The shell covers a parcel robot and stands between its mechanism and a tipping tray.

Datum: the floor under the robot's middle; x forward, z up.
- Four pillars, hexagons 7 mm across flats, end at z = 142, x = ±157, y = ±76, with M4 threads. The tray's 16 mm rubber rests stand on the shell directly over them and pass on the blows of 5 kg parcels.
- The lower cover, 402 x 346 mm with 72 mm corners, ends at z = 76 and fits inside.
- Tray arms come through the top at x = ±37 to ±47, y = 30 to 151. Crank and rod come through at x = 37 to 62, y = ±80; keep 25 mm for a finger at the ends of their opening. On the way home the drive is held to 43 N at the crank's tip and 31 N at the tray's back, and it runs back up if it jams. Tipping out, it isn't held so: it has 20 N m at the crank.
- In each end, at z = 98: two 22 mm sensors or buttons at y = ±36, and a 39 x 31 mm lamp lens between them. A 114 x 42 mm bezel covers the openings from outside; the nuts of the sensors or buttons hold it, and it carries the lens.
- A 22 x 150 mm window over lamps at x = 118.
- Under the top, the tilt gearbox reaches z = 139 at x = -41 to 29, y = -45 to 15, and the hinge supports reach z = 141 at x = ±17 to ±29, y = 132 to 164.
- The robot turns within 530 mm. Stay below z = 155.
- Parcels sometimes leak. 2,000 a year.

So many openings, sockets and rims in one large cover point to injection moulding, in ABS with 3 mm walls and 1° of draft.

The plan is 410 x 354 mm with 76 mm corners, which turns in a 480 mm circle and clears the lower cover by 0.5 mm all round. The lower edge is wavy, from 38 to 70 mm above the floor.

The top is a shallow pan at z = 145, so a leak that misses the slots stays on it. Each slot has an upstand 4 mm high. The crank's slot runs to y = ±105, which keeps the 25 mm finger gap at its ends; at the slots' sides the crank and arms pass only 1.5 mm away, and the arms' slots end 3 mm or less from the arms. A finger can be caught there as the tray comes home, and only the drive's low force protects it. The arms press harder the nearer the finger is to the hinge, so measure the force along the slots, and lower the drive's limit if it can hurt, before the robot goes to work. The arm slots' outer ends, at y = 153.5, are worse: there the arms close in as the tray tips out, from over 30 mm to under 3 mm. With the tray at 45° a finger's width of 14 mm is left, and the drive's 20 N m at the crank make 29 N m at the hinge, only 20 mm below the pan: over 1 kN, which crushes a finger. The drive needs its torque to lift parcels, so a fence must keep people out of reach while the drives are live.

Loads from the tray go straight down: rest, wall, pillar. Short sockets under the pan centre the pillars, and the screws pass through the same places. Ribs 6 mm deep stiffen the pan between them.

The window sits flush on a 3 mm ledge, and must be glued to it all round, or a leak runs through onto the circuit board below. The end openings and the shallow label recesses in the sides need four slides in the mould.

The model, in CadQuery:

```python
"""Shell."""

import math
import cadquery as cq

FRONT = (1, 0, 0)
LEFT = (0, 1, 0)


def four(x, y, about=(0, 0)):
    """The corners of a hole pattern."""
    return [(about[0] + i * x, about[1] + j * y) for i in (-1, 1) for j in (-1, 1)]


CLEAR = {3: 3.4, 4: 4.5, 5: 5.5, 6: 6.6}
BODY_L, BODY_W, CORNER_R = 410, 354, 76
CORNER_X, CORNER_Y = BODY_L / 2 - CORNER_R, BODY_W / 2 - CORNER_R
WALL, DRAFT = 3, 1
SLOPE = math.tan(math.radians(DRAFT))
HEM = [(0, 177, 51), (52, 177, 46), (104, 177, 38), (150, 174, 41), (183, 155, 53), (200, 128, 63), (205, 85, 69.5), (205, 42, 70), (205, 0, 70)]  # a quarter of the wavy lower edge
HEM_LOW = min(z for _, _, z in HEM)
SHOULDER_Z, RIM_Z, PAN_Z = 129, 149.5, 145
RIM_OUT, RIM_IN, PAN_IN = 15, 24, 30  # from the side wall in to the rim's two edges and to the pan's floor
LABEL_L, LABEL_H, LABEL_Z, LABEL_DEEP = 150, 54, 86.5, 0.6
RESTS = four(157, 76)
SLOT_X, SLOT_Y = (35.5, 64), 105  # the crank's slot in the pan is open; crank and rod ends stay 25 from both its ends (ISO 13854, finger)
ARM_SLOT_Y, ARM_SLOT_W = (27, 153.5), 13
WINDOW_X, WINDOW_L, WINDOW_W, WINDOW_T, WINDOW_LEDGE, WINDOW_PLAY = 118, 150, 22, 2, 3, 0.3
UPSTAND_T, UPSTAND_H = 2.5, 4  # round each slot, so that what is spilt stays in the pan
PAN_PLUG_AT, PAN_PLUG = (91, -72), (10, 13, 1.6)  # hole, head and height of the plug that closes the sprue's place
PAN_BOSS_D, PAN_BOSS_BORE, PAN_BOSS_Z, PAN_BOSS_DRAFT = 17, 12.5, 150, 4  # the plug stands on a hollow boss
RIB_T, RIB_H, RIB_X, RIB_Y = 1.8, 6, (-120, -70, 75), -115  # under the pan
PANEL_Z = 98
EYE_X = 36
EYE_D = 22
LENS_L = 39
LENS_H = 31


def outline(corners, inset=0):
    """A closed outline through corners (u, v) or (u, v, radius)."""
    wire = cq.Wire.makePolygon([cq.Vector(*c[:2]) for c in corners], close=True)
    for u, v, radius in [c for c in corners if len(c) > 2]:
        corner = min(wire.Vertices(), key=lambda p: math.dist(p.toTuple()[:2], (u, v)))
        wire = wire.fillet2D(radius, [corner])
    if inset:
        wire = wire.offset2D(-inset, "intersection")[0]
    return cq.Sketch().face(wire)


def rounded(length, width, radius):
    """A rectangle with rounded corners."""
    return cq.Sketch().rect(length, width).vertices().fillet(radius)


def run_round(corners, half_x, half_y, inset=0):
    """A body with rounded corners: the section (r, z) runs round the rectangle of the corners' centres."""
    low, high = corners[0][1], corners[-1][1]
    # The inset brings the section's inner edge to r = 0
    section = outline(corners + [(-inset, high), (-inset, low)], inset)
    return (
        cq.Workplane("XZ", origin=(half_x, half_y, 0))
        .placeSketch(section)
        .revolve(90, (0, 0, 0), (0, 1, 0))
        .union(cq.Workplane("XZ", origin=(half_x, 0, 0)).placeSketch(section).extrude(-half_y))
        .union(cq.Workplane("YZ", origin=(0, half_y, 0)).placeSketch(section).extrude(half_x))
        .union(
            cq.Workplane("XY", origin=(0, 0, low + inset))
            .box(half_x, half_y, high - low - 2 * inset, centered=False)
        )
        .mirror("YZ", union=True)
        .mirror("XZ", union=True)
    )


def shell_r(z):
    """The shell's corner radius at this height."""
    return CORNER_R - (z - HEM_LOW) * SLOPE


PANEL = cq.Plane((CORNER_X + shell_r(PANEL_Z), 0, PANEL_Z), LEFT, (1, 0, SLOPE))  # the front one; the rear one is turned half round


def shell_form(inset=0):
    """The shell's outer body, or the room inside it, which is open below."""
    foot = HEM_LOW - 10 - 2 * inset
    return run_round([(shell_r(foot), foot), (shell_r(SHOULDER_Z), SHOULDER_Z, 10), (CORNER_R - RIM_OUT, RIM_Z, 6), (CORNER_R - RIM_IN, RIM_Z, 5), (CORNER_R - PAN_IN, PAN_Z, 5)], CORNER_X, CORNER_Y, inset)


def below_hem():
    """All that lies under the wavy lower edge."""
    rails = [
        cq.Edge.makeSpline(
            [cq.Vector(x * f, y * f, z) for x, y, z in HEM],
            tangents=[cq.Vector(f, 0, 0), cq.Vector(0, -f, 0)],
            parameters=[45 * k for k in range(len(HEM))],
            scale=False,
        )
        for f in (0.6, 1.6)
    ]
    quarter = cq.Solid.extrudeLinear(cq.Face.makeRuledSurface(*rails), cq.Vector(0, 0, -120))
    return cq.Workplane(obj=quarter).mirror("YZ", union=True).mirror("XZ", union=True)


def shell_side_cuts():
    """The label recesses in the sides and the panel openings in the ends."""
    label = (
        cq.Workplane(cq.Plane((0, CORNER_Y + shell_r(LABEL_Z), LABEL_Z), FRONT, (0, 1, SLOPE)))
        .workplane(offset=-LABEL_DEEP)
        .placeSketch(rounded(LABEL_L, LABEL_H, 6))
        .extrude(2, taper=-20)
    )
    panel = (
        cq.Workplane("YZ", origin=(PANEL.origin.x - WALL - 0.5, 0, PANEL_Z))
        .placeSketch(rounded(LENS_L + 1, LENS_H + 1, 3.5))
        .extrude(WALL + 2)
    )
    eyes = (
        cq.Workplane("YZ", origin=(PANEL.origin.x - WALL - 0.5, 0, PANEL_Z))
        .pushPoints([(-EYE_X, 0), (EYE_X, 0)])
        .circle(EYE_D / 2 + 0.25)
        .extrude(WALL + 2)
    )
    cuts = label.union(panel).union(eyes)
    return cuts.union(cuts.rotate((0, 0, 0), (0, 0, 1), 180))


def pan_boss_hollow():
    return (
        cq.Workplane("XY", origin=(*PAN_PLUG_AT, PAN_Z - WALL))
        .circle(PAN_BOSS_BORE / 2)
        .extrude(PAN_BOSS_Z - PAN_Z, taper=PAN_BOSS_DRAFT)
    )


under, (x0, x1), (y0, y1), x2 = PAN_Z - WALL, SLOT_X, ARM_SLOT_Y, SLOT_X[0] + ARM_SLOT_W
slots = [(x0, -SLOT_Y, 3), (x1, -SLOT_Y, 3), (x1, SLOT_Y, 3), (x2, SLOT_Y, 3), (x2, y1, 3), (x0, y1, 3)], [(-x2, y0, 3), (-x0, y0, 3), (-x0, y1, 3), (-x2, y1, 3)]

shell = shell_form()
for slot in slots:
    shell = shell.union(
        cq.Workplane("XY", origin=(0, 0, PAN_Z - 1))
        .placeSketch(outline(slot, -UPSTAND_T))
        .extrude(UPSTAND_H + 1, taper=DRAFT)
    )
boss = (
    cq.Workplane("XY", origin=(*PAN_PLUG_AT, PAN_Z))
    .circle(PAN_BOSS_D / 2)
    .extrude(PAN_BOSS_Z - PAN_Z, taper=PAN_BOSS_DRAFT)
    .faces(">Z")
    .edges()
    .fillet(1.2)
)
shell = (
    shell.union(boss)
    .cut(shell_form(WALL))
    .cut(pan_boss_hollow())
    .cut(below_hem())
    .cut(shell_side_cuts())
)

# Ribs under the pan, and sockets that centre the pillars
ribs = (
    cq.Sketch()
    .push([(x, 0) for x in RIB_X])
    .rect(RIB_T, 280)
    .reset()
    .push([(0, RIB_Y)])
    .rect(330, RIB_T)
    .reset()
    .clean()
)
shell = shell.union(
    cq.Workplane("XY", origin=(0, 0, under)).placeSketch(ribs).extrude(-RIB_H, taper=DRAFT)
)
socket = (
    cq.Workplane("XZ")
    .polyline([(4.2, 0), (6.3, 0), (6.2, -4), (4.8, -4), (4.3, -3.4)])
    .close()
    .revolve(360, (0, 0, 0), (0, 1, 0))
)
for x, y in RESTS:
    shell = shell.union(socket.translate((x, y, under)))

# The window's seat
shell = shell.union(
    cq.Workplane("XY", origin=(WINDOW_X, 0, under))
    .placeSketch(rounded(WINDOW_W + 4, WINDOW_L + 4, 4))
    .extrude(-1.5, taper=10)
).cut(
    cq.Workplane("XY", origin=(WINDOW_X, 0, PAN_Z - WINDOW_T))
    .placeSketch(rounded(WINDOW_W + 2 * WINDOW_PLAY, WINDOW_L + 2 * WINDOW_PLAY, 2 + WINDOW_PLAY))
    .extrude(WINDOW_T)
)

# Openings for the light, the shell's screws, the crank and the arms
shell = shell.cut(
    cq.Workplane("XY", origin=(WINDOW_X, 0, under - 2))
    .placeSketch(rounded(WINDOW_W - 2 * WINDOW_LEDGE, WINDOW_L - 2 * WINDOW_LEDGE, 2))
    .extrude(WALL + 2)
).cut(
    cq.Workplane("XY", origin=(0, 0, under - 2))
    .pushPoints(RESTS)
    .circle(CLEAR[4] / 2)
    .extrude(WALL + 2)
)
for slot in slots:
    shell = shell.cut(
        cq.Workplane("XY", origin=(0, 0, under - 1))
        .placeSketch(outline(slot))
        .extrude(RIM_Z - under + 2, taper=-DRAFT)
    )
shell = shell.cut(
    cq.Workplane("XY", origin=(*PAN_PLUG_AT, PAN_BOSS_Z)).circle(PAN_PLUG[0] / 2).extrude(-WALL)
)

result = shell
```
